Right half of a van's rear gear case. Datum: the axle's axis in the joint plane; "out" is away from the other half.

- Countershaft 129 mm behind, motor axis 209 behind.
- Other half: twelve M8, at radius 132 about the axle (±80°, ±118°, ±156° from straight back), at 92 about the motor axis (±35°, ±78°), and midway between each 78° and 80°. Dowels, 8 mm: 137° up on the 132, 56° down on the 92.
- Axle bearing ring: 85 across, its back 65.25 out. Countershaft ring: 52 x 15, from 33 out, 10.5 kN. Shaft seal 47 x 7.
- Axle flange, 80 out: 90 mm spigot 3 long, four M12 on an 82 square, a 12 mm dowel 58 ahead; on a 3 g bump, about 1,030 N m of twist and 3 kN m of bending.
- Largest gear: radius 108, 29 out.
- One litre of oil; M14 drain and breather.

1,000 a year.

It has to hold oil and keep two shafts in line, in a shape that follows the gears. Gravity die casting in A356 gives that at this volume without a pressure die's cost.

The room has a radius of 114 mm round the axle and 74 round the motor's axis, which leaves about 5 mm to the largest gear. Walls are 10 mm, thick enough to feed the 12 mm joint flange as it freezes, with 2° of draft. A boss stands up inside the floor to surround the countershaft's ring.

Joint, dowel holes and both bearing seats are machined in one set-up, so the shafts stay parallel. One dowel hole is a slot, 1 mm longer than it is wide, so both dowels enter. Ring seats are 0.03 to 0.04 mm tight, as aluminium grows when warm.

Four M12 hold the axle flange by friction: 4 x 40 kN x 0.15 x 58 mm = 1,390 N m, with the dowel in reserve. Bending pulls at two of them with about 18 kN each, less than their 40 kN. The drain is 100 mm below the axle and 20 behind it, the breather 62 above. The room reaches 114 below, so about 0.03 of the litre stays in at an oil change; a drain only 84 below would leave about 0.2.

The model, in CadQuery:

```python
"""Right gear case. From the axle's axis in the joint plane, x runs to the rear, y down and z out."""

import math
import cadquery as cq

HUB_BOLTS = 82
HUB_FLANGE_D = 140
AXLE_SPIGOT = 90
FLANGE_DOWEL, FLANGE_DOWEL_R, FLANGE_DOWEL_DEPTH = (12, 24), 58, 14
STAGE_1, STAGE_2 = (2, 19, 61), (3, 15, 71)
COUNTER_X = STAGE_2[0] * (STAGE_2[1] + STAGE_2[2]) / 2
MOTOR_X = COUNTER_X + STAGE_1[0] * (STAGE_1[1] + STAGE_1[2]) / 2
CASE_R, CASE_WALL, CASE_DEPTH, CASE_FLOOR, CASE_FLANGE, CASE_FLANGE_T, CASE_DRAFT = (114, 74), 10, 48, 14, 28, 12, 2  # the wall feeds the flange as it freezes
CASE_BOSS = 80
DIFF_HALF = 44
COUNTER_HALF = 33
ROLLER_BEARING, TAPER_BEARING, SEAL = (25, 52, 15), (45, 85, 20.75), (30, 47, 7)  # NJ 205, 30209, lip seal: bore, outside, width
SEAT_LEAD_IN, CUP_BOSS = 1, 43


def sin(angle):
    return math.sin(math.radians(angle))


def cos(angle):
    return math.cos(math.radians(angle))


def tan(angle):
    return math.tan(math.radians(angle))


def holes(points, d, top, depth):
    """Feature: holes that run down from the height top."""
    return cq.Workplane("XY", origin=(0, 0, top)).pushPoints(points).circle(d / 2).extrude(-depth)


def drill_points(points, d, top):
    """Feature: the drill's points at the ends of blind holes."""
    tip = cq.Solid.makeCone(d / 2, 0, 0.3 * d, cq.Vector(0, 0, 0), cq.Vector(0, 0, -1))
    return cq.Workplane("XY", origin=(0, 0, top)).pushPoints(points).eachpoint(lambda loc: tip.moved(loc))


SHIM_T = 0.5
TAPER_BACK, CASE_TOP, CASE_PILOT = DIFF_HALF + SHIM_T + TAPER_BEARING[2], CASE_DEPTH + CASE_FLOOR, 4
TAPER_SEAT, ROLLER_SEAT = TAPER_BEARING[1] - 0.04, ROLLER_BEARING[1] - 0.03  # N7, as the aluminium grows when warm
FLANGE_MIDDLE = CASE_WALL + (CASE_FLANGE - CASE_WALL) / 2 - 1


def on_flange(angle):
    """A point on the bolt line round the case, by the way that it faces."""
    big = cos(angle) < (CASE_R[0] - CASE_R[1]) / MOTOR_X
    r = CASE_R[0 if big else 1] + FLANGE_MIDDLE
    return (0 if big else MOTOR_X) + r * cos(angle), r * sin(angle)


def between(a, b):
    return (a[0] + b[0]) / 2, (a[1] + b[1]) / 2


CASE_BOLTS = [point for side in (-1, 1) for point in (on_flange(side * 35), on_flange(side * 78), between(on_flange(side * 78), on_flange(side * 80)), on_flange(side * 80), on_flange(side * 118), on_flange(side * 156))]
DOWEL_HOLE, FAR_DOWEL = on_flange(-137), on_flange(56)  # in the right half the far dowel sits in a slot, so that both go in
DOWEL_SLOT_L = 1
FLANGE_HOLES, FLANGE_THREAD = [(i * HUB_BOLTS / 2, j * HUB_BOLTS / 2) for i in (-1, 1) for j in (-1, 1)], 21
FLANGE_DOWEL_AT = (-FLANGE_DOWEL_R, 0)  # pressed into the case; the flange has a radial slot for it, as its spigot centres it
PLUGS = [(20, 100), (150, -62)]  # drain, close to the room's lowest point, and breather, on the right half


def case_outline(more):
    """The plan of the gear case, more outside its room."""
    (big, small), lean = [r + more for r in CASE_R], math.acos((CASE_R[0] - CASE_R[1]) / MOTOR_X)
    a, b = [[(x + r * math.cos(lean), side * r * math.sin(lean)) for side in (-1, 1)] for x, r in ((0, big), (MOTOR_X, small))]
    return (
        cq.Workplane("XY")
        .moveTo(*a[1])
        .threePointArc((-big, 0), a[0])
        .lineTo(*b[0])
        .threePointArc((MOTOR_X + small, 0), b[1])
        .close()
    )


def drafted_boss(x, d, z0, z1):
    """Feature: a boss that is d across at z1 and widens toward z0."""
    height = abs(z1 - z0)
    return cq.Solid.makeCone(d / 2 + height * tan(CASE_DRAFT), d / 2, height, cq.Vector(x, 0, z0), cq.Vector(0, 0, z1 - z0))


def lead_in(x, z, d, way):
    """Feature: the chamfer at the mouth of a seat that runs up (way 1) or down (way -1) from z."""
    return cq.Solid.makeCone(d / 2 + SEAT_LEAD_IN, d / 2, SEAT_LEAD_IN, cq.Vector(x, 0, z), cq.Vector(0, 0, way))


outside = (
    case_outline(CASE_WALL)
    .extrude(CASE_TOP, taper=CASE_DRAFT)
    .faces(">Z")
    .edges()
    .fillet(8)
    .union(case_outline(CASE_FLANGE).extrude(CASE_FLANGE_T, taper=CASE_DRAFT))
    .union(drafted_boss(0, HUB_FLANGE_D + 4, CASE_TOP, CASE_BOSS))
)

# The room for the gears, with the cored holes.
room = (
    case_outline(0)
    .extrude(CASE_DEPTH, taper=CASE_DRAFT)
    .faces(">Z")
    .edges()
    .fillet(4)
    .cut(drafted_boss(COUNTER_X, ROLLER_BEARING[1] + 14, CASE_DEPTH, COUNTER_HALF))
    .union(drafted_boss(COUNTER_X, 42, COUNTER_HALF, CASE_DEPTH + 2))
    .cut(drafted_boss(0, TAPER_BEARING[1] + 16, CASE_DEPTH, CUP_BOSS))
    .union(drafted_boss(0, 70, CUP_BOSS, TAPER_BACK + 3))
    .union(drafted_boss(0, 38, TAPER_BACK + 3, CASE_BOSS))
)

# The bearing seats, the axle's spigot and the seal's seat.
case = (
    outside.cut(room)
    .cut(holes([(0, 0)], TAPER_SEAT, TAPER_BACK, TAPER_BACK))
    .cut(holes([(COUNTER_X, 0)], ROLLER_SEAT, COUNTER_HALF + ROLLER_BEARING[2], ROLLER_BEARING[2]))
    .cut(holes([(0, 0)], AXLE_SPIGOT, CASE_BOSS, CASE_PILOT))
    .cut(holes([(0, 0)], SEAL[1], CASE_BOSS, CASE_PILOT + SEAT_LEAD_IN + SEAL[2]))
    .cut(lead_in(0, CUP_BOSS, TAPER_SEAT, 1))
    .cut(lead_in(COUNTER_X, COUNTER_HALF, ROLLER_SEAT, 1))
    .cut(lead_in(0, CASE_BOSS - CASE_PILOT, SEAL[1], -1))
)

# The hub flange's threads and dowel.
case = (
    case.cut(holes(FLANGE_HOLES, 12, CASE_BOSS, FLANGE_THREAD))
    .cut(holes(FLANGE_HOLES, 10.2, CASE_BOSS, FLANGE_THREAD + 3))
    .cut(drill_points(FLANGE_HOLES, 10.2, CASE_BOSS - FLANGE_THREAD - 3))
    .cut(holes([FLANGE_DOWEL_AT], FLANGE_DOWEL[0], CASE_BOSS, FLANGE_DOWEL_DEPTH))
    .cut(holes([FLANGE_DOWEL_AT], FLANGE_DOWEL[0] - 0.2, CASE_BOSS, FLANGE_DOWEL_DEPTH + 2))
)

# The joint's bolts and dowels, and the plugs.
dowel_slot = cq.Plane(
    origin=(FAR_DOWEL[0], FAR_DOWEL[1], 0),
    xDir=(FAR_DOWEL[0] - DOWEL_HOLE[0], FAR_DOWEL[1] - DOWEL_HOLE[1], 0),
    normal=(0, 0, 1),
)
case = (
    case.cut(holes(CASE_BOLTS, 9, CASE_FLANGE_T, CASE_FLANGE_T))
    .cut(holes(CASE_BOLTS, 14, CASE_FLANGE_T, 1))
    .cut(holes([DOWEL_HOLE], 8, CASE_FLANGE_T, CASE_FLANGE_T))
    .cut(cq.Workplane(dowel_slot).slot2D(DOWEL_SLOT_L + 8, 8).extrude(CASE_FLANGE_T))
    .cut(holes(PLUGS, 14, CASE_TOP, CASE_FLOOR + 1))
    .cut(holes(PLUGS, 22, CASE_TOP, 1))
)

result = case
```
